This arm carries a satellite's solar paddle out from its root hinge. Its datum is the hinge's seat, with the arm lying on that face. There it meets an M8 thread, reached by a 30 mm screw that should enter 9 mm, and two 5 mm dowels standing 8 mm proud, 11.3 mm to either side of the screw on a line 79 degrees from the arm's length. The paddle's spar has a 46 mm flange that sits 308 mm out and 13 mm above the seat plane, facing 12 degrees up and 4 degrees sideways; an M6 screw holds it and a 3 mm dowel clocks it, 8.5 mm off centre and 47 degrees below level, on the side away from that sideways turn. A 3 mm lead runs the arm's length to a small connector 34 mm from the root screw. The hinge locks with up to 135 N m about its pin, which lies parallel to the seat, 34 degrees from the arm's length and 45 degrees from the dowels' line. Six arms a year.

The root takes the shock and the rest should be light, so I mill a tapered channel from 7075 bar. It goes from 38 × 33 mm at the root to 26 × 26 mm at the spar, and is gilded.

The first 22 mm stay solid. The M8 head sits in a 14 mm counterbore on 21 mm of metal, so the 30 mm screw enters the hinge by 9 mm. The dowel holes are 5.02 mm, an easy fit that lets the arm come off again. The outer 28 mm are solid too, for the M6 thread and the 3 mm dowel, and the end face is cut to the spar's two angles.

Between them the channel has 2.5 mm sides and a back that thins from about 9 to 3 mm. It is open toward the seat side, where the lead and its connector lie. An open channel is weak in twist, so this needs a locking test.

The part in CadQuery (millimetres):

```python
"""Paddle arm."""

import math
import cadquery as cq

PITCH = {2: 0.4, 3: 0.5, 4: 0.7, 5: 0.8, 6: 1.0, 8: 1.25}
CLEAR = {2: 2.4, 3: 3.4, 4: 4.5, 5: 5.5, 6: 6.6, 8: 9}
EDGE_BREAK = 0.4  # chamfer on a cut edge that a hand meets
CLOCK_R, DOWEL_D = 8.5, 3  # the spar is held by one M6 screw and clocked by a dowel
ARM_DOWEL_AT, PEG_D = 8, 5  # each arm by one M8 screw, with two dowels that take the shock of locking
PEG_EASY = PEG_D + 0.02
ARM_ROOT = (38, 33)
ARM_END = 26
ARM_WALL = 2.5
ARM_FLOOR = 21
STRAIGHT = dict(sweep=56, length=308, lift=12, yaw=-4, clock=-47)


def arm_end(limb):
    return (
        cq.Location((limb["length"], 0, ARM_END / 2))
        * cq.Location((0, 0, 0), (0, 0, 1), limb["yaw"])
        * cq.Location((0, 0, 0), (0, 1, 0), -limb["lift"])
    )


def spar_seat(limb):
    return cq.Location((0, 0, 0), (1, 0, 0), limb["clock"]) * cq.Location((0, 0, 0), (0, 1, 0), 90)


SPAR_DOWEL = cq.Location((0, CLOCK_R, 0))


def section(*points):
    """A round piece from half its section, as (radius, height)."""
    return cq.Workplane("XZ").polyline(points).close().revolve(360, (0, 0), (0, 1))


def drill(d, depth, point=False, above=1):
    return section((0, above), (d / 2, above), (d / 2, -depth), (0, -depth - 0.3 * d * point))


def tap(d, depth, above=1):
    """A blind tapped hole; its pilot goes three pitches further."""
    core, end = (d - PITCH[d]) / 2, depth + 3 * PITCH[d]
    return section((0, above), (d / 2, above), (d / 2, -depth), (core, -depth), (core, -end), (0, -end - 0.6 * core))


ARM_POCKET = (22, 28)  # solid lengths at root and end


def arm_half_width(limb, x):
    return (ARM_ROOT[0] + (ARM_END - ARM_ROOT[0]) * x / limb["length"]) / 2


def arm_taper(limb):
    return math.degrees(math.atan((ARM_ROOT[1] - ARM_END) / limb["length"]))


limb = STRAIGHT

length, r, over = limb["length"], ARM_ROOT[0] / 2, limb["length"] + 8
first, last = ARM_POCKET[0], length - ARM_POCKET[1]
end = arm_end(limb)

arm = (
    cq.Workplane("XY")
    .moveTo(0, -r)
    .lineTo(over, -arm_half_width(limb, over))
    .lineTo(over, arm_half_width(limb, over))
    .lineTo(0, r)
    .threePointArc((-r, 0), (0, -r))
    .close()
    .extrude(ARM_ROOT[1] + 2)
)

# sloping back and tilted end
above_back = (
    cq.Workplane("XY")
    .box(3 * length, 100, 40, centered=(True, True, False))
    .rotate((0, 0, 0), (0, 1, 0), arm_taper(limb))
    .translate((0, 0, ARM_ROOT[1]))
)
past_end = cq.Workplane("XY").box(40, 100, 100, centered=(False, True, True)).val().moved(end)
arm = arm.cut(above_back).cut(past_end)

# pocket, open below
wide, narrow = (arm_half_width(limb, x) - ARM_WALL for x in (first, last))
pocket = (
    cq.Workplane("XY")
    .polyline([(first, -wide), (last, -narrow), (last, narrow), (first, wide)])
    .close()
    .extrude(ARM_END - ARM_WALL)
    .edges("|Z")
    .fillet(7)
)
arm = arm.cut(pocket)
arm = arm.faces("<Z or >Z").edges().chamfer(EDGE_BREAK)

# root: screw and dowels
arm = arm.cut(drill(CLEAR[8], ARM_FLOOR + 1).translate((0, 0, ARM_FLOOR)))
arm = arm.cut(drill(14, ARM_ROOT[1] - ARM_FLOOR).translate((0, 0, ARM_ROOT[1])))
peg = drill(PEG_EASY, 9, point=True).rotate((0, 0, 0), (1, 0, 0), 180)
for side in (-1, 1):
    arm = arm.cut(
        peg.translate((-side * ARM_DOWEL_AT, side * ARM_DOWEL_AT, 0)).rotate((0, 0, 0), (0, 0, 1), -limb["sweep"])
    )

# end: the spar's screw and dowel
arm = arm.cut(tap(6, 11.5).val().moved(end * spar_seat(limb)))
arm = arm.cut(drill(DOWEL_D, 6.5, point=True).val().moved(end * spar_seat(limb) * SPAR_DOWEL))

result = arm
```
